- Turns a solenoid's straight pull into torque on a circuit breaker's closing shaft.
- Datum: the shaft's axis. The shaft is 25 across; hubs 40 across stand against both faces of the lever and carry its torque to the shaft.
- The plunger's cross pin, 10 across, lies 173 from the axis, level with it at rest. It rises 27 in a straight line.
- The lever works in a slot 11 wide in the plunger, open 22 above the pin.
- Pull: up to 5100 N as the plunger seats.
- The lever's upper edge also presses a small switch, 115 from the axis, in the last 1 mm of stroke. The switch can be adjusted.
- 600 a year.

The pin moves straight while the lever swings 8.9°, so its distance from the shaft grows from 173 to 175.1. The pin hole is therefore a slot, 10.1 wide, with about 1 to spare at each end of that travel.

The plate is 10 thick, to run in the 11 slot. Its outline is drawn tight round a 24 radius at the shaft and a 12 radius at the pin. At the hub's edge the lever is 45 deep, and 5100 N x 153 mm bends it to about 230 MPa. Halfway along it is still near 200, so the taper follows the load. S235 would have almost no margin there; S355 has about half as much again.

The straight upper edge gives the switch a plain surface, with no separate striker. The profile is laser cut, tumbled, welded to its hubs and blackened. A laser strays by 0.1 or more in 10 plate, which is all the play that the pin has in its slot, and the shaft has next to none in its hole. Both are therefore cut 0.5 small: the slot is milled to 10.1 before welding, and the shaft's hole is reamed to 25 through lever and hubs together after it, before blackening.

CAD program (CadQuery, mm):

```python
"""Plunger lever."""

import math
import cadquery as cq

ZERO = (0, 0)


def polar(centre, radius, angle):
    return centre[0] + radius * math.cos(math.radians(angle)), centre[1] + radius * math.sin(math.radians(angle))


CLOSER = (240, 66)
CLOSER_D = 25
LEVER_T = 10
SOLENOID = (162, 67)
CLOSER_ARM = CLOSER[0] - SOLENOID[1]
LEVER_EYES = 24, 12

# The outline is drawn tight round two circles
big, small = LEVER_EYES
tip = (-CLOSER_ARM - 1, 0)
lean = math.degrees(math.acos((big - small) / math.dist(ZERO, tip)))

lever = (
    cq.Workplane("YZ")
    .moveTo(*polar(ZERO, big, 180 - lean))
    .lineTo(*polar(tip, small, 180 - lean))
    .threePointArc(polar(tip, small, 180), polar(tip, small, 180 + lean))
    .lineTo(*polar(ZERO, big, 180 + lean))
    .threePointArc(polar(ZERO, big, 0), polar(ZERO, big, 180 - lean))
    .close()
    .moveTo(*ZERO)
    .circle(CLOSER_D / 2)
    .moveTo(*tip)
    .slot2D(4 + 2 * 5.05, 2 * 5.05)
    .extrude(LEVER_T / 2, both=True)
)

result = lever
```
